A finger guard in front of a 40 mm fan consists of two wire rings and two of these legs, which carry the rings and fix them to the fan's screws; that makes 400,000 legs a year. Each leg joins the upper and lower screw on one side of the fan: 4 mm screws on a 32 mm square, with 6.5 mm heads that clamp onto nylon washers 0.5 mm thick on the front face. The rings share the fan's axis, are of 1.1 mm wire with mean diameters of 30 and 16.5 mm, and lie with their middle plane 2.7 mm in front of that face; the legs cross them on the outside, and should block little air yet help to keep a 12 mm finger out.

Mild steel wire of 1.1 mm, the same as the rings, gives even heat at the cross-wire welds. A wire former bends the leg in one go from about 69 mm of wire, and the guard is plated after welding, so the welds are covered too.

From each eye the leg runs diagonally toward the fan's axis and turns through 90° on a 4.2 mm radius just short of it. Two legs thus form a cross that divides the inner ring, and the largest gap there passes about 6 mm.

The straight parts must lie on the rings' front, 3.8 mm from the face, while the eyes lie on the washers. A crank of two 55° bends makes up the 2.75 mm between them.

Each eye turns 290° on a mean radius of 2.65 mm. That leaves a 4.2 mm bore for the 4 mm screw and a 6.4 mm outside, just covered by the head.

The part in CadQuery (millimetres):

```python
"""Guard leg. The y axis is the fan's axis and points into the fan, z is up; y = 0 is the middle of the straight parts, 3.8 mm in front of the face."""

from math import acos, cos, degrees, radians, sin, sqrt
import cadquery as cq

FAN_PITCH = 32
WIRE = 1.1
APEX_R, KINK_R, EYE_R, EYE_ANGLE, CRANK_ANGLE, CRANK_RUN = 4.2, 1.5, 2.65, 290, 55, 1.8
CRANK_SPAN = 2 * KINK_R * sin(radians(CRANK_ANGLE)) + CRANK_RUN * cos(radians(CRANK_ANGLE))
NECK_ANGLE = degrees(acos(KINK_R / (KINK_R + EYE_R)))
LEG_RUN = FAN_PITCH / sqrt(2) - (KINK_R + EYE_R) * sin(radians(NECK_ANGLE)) - CRANK_SPAN - APEX_R
HALF_LEG = [("BEND", 45, APEX_R), ("FEED", LEG_RUN), ("TURN", -90), ("BEND", CRANK_ANGLE, KINK_R), ("FEED", CRANK_RUN), ("TURN", 180),
            ("BEND", CRANK_ANGLE, KINK_R), ("TURN", -90), ("BEND", NECK_ANGLE, KINK_R), ("TURN", 180), *[("BEND", EYE_ANGLE / 2, EYE_R)] * 2]
APEX = (-APEX_R * (sqrt(2) - 1), 0, 0)


def half_leg():
    """The guard leg's centre line from its apex to the end of the upper eye."""
    at, heading, toward, edges = cq.Vector(*APEX), cq.Vector(0, 0, 1), cq.Vector(-1, 0, 0), []
    for word, amount, *radius in HALF_LEG:
        start = at
        if word == "FEED":
            at = start + heading * amount
            edges.append(cq.Edge.makeLine(start, at))
        elif word == "TURN":
            a = radians(amount)
            toward = toward * cos(a) + heading.cross(toward) * sin(a)
        else:
            a = radians(amount)
            centre = start + toward * radius[0]
            crest = centre - (toward * cos(a / 2) - heading * sin(a / 2)) * radius[0]
            heading, toward = heading * cos(a) + toward * sin(a), toward * cos(a) - heading * sin(a)
            at = centre - toward * radius[0]
            edges.append(cq.Edge.makeThreePointArc(start, crest, at))
    return cq.Wire.assembleEdges(edges)


path = half_leg()
leg = (
    cq.Workplane("XY", origin=APEX)
    .circle(WIRE / 2)
    .sweep(path, transition="transformed")
)
leg = leg.union(leg.mirror("XY"))

result = leg
```
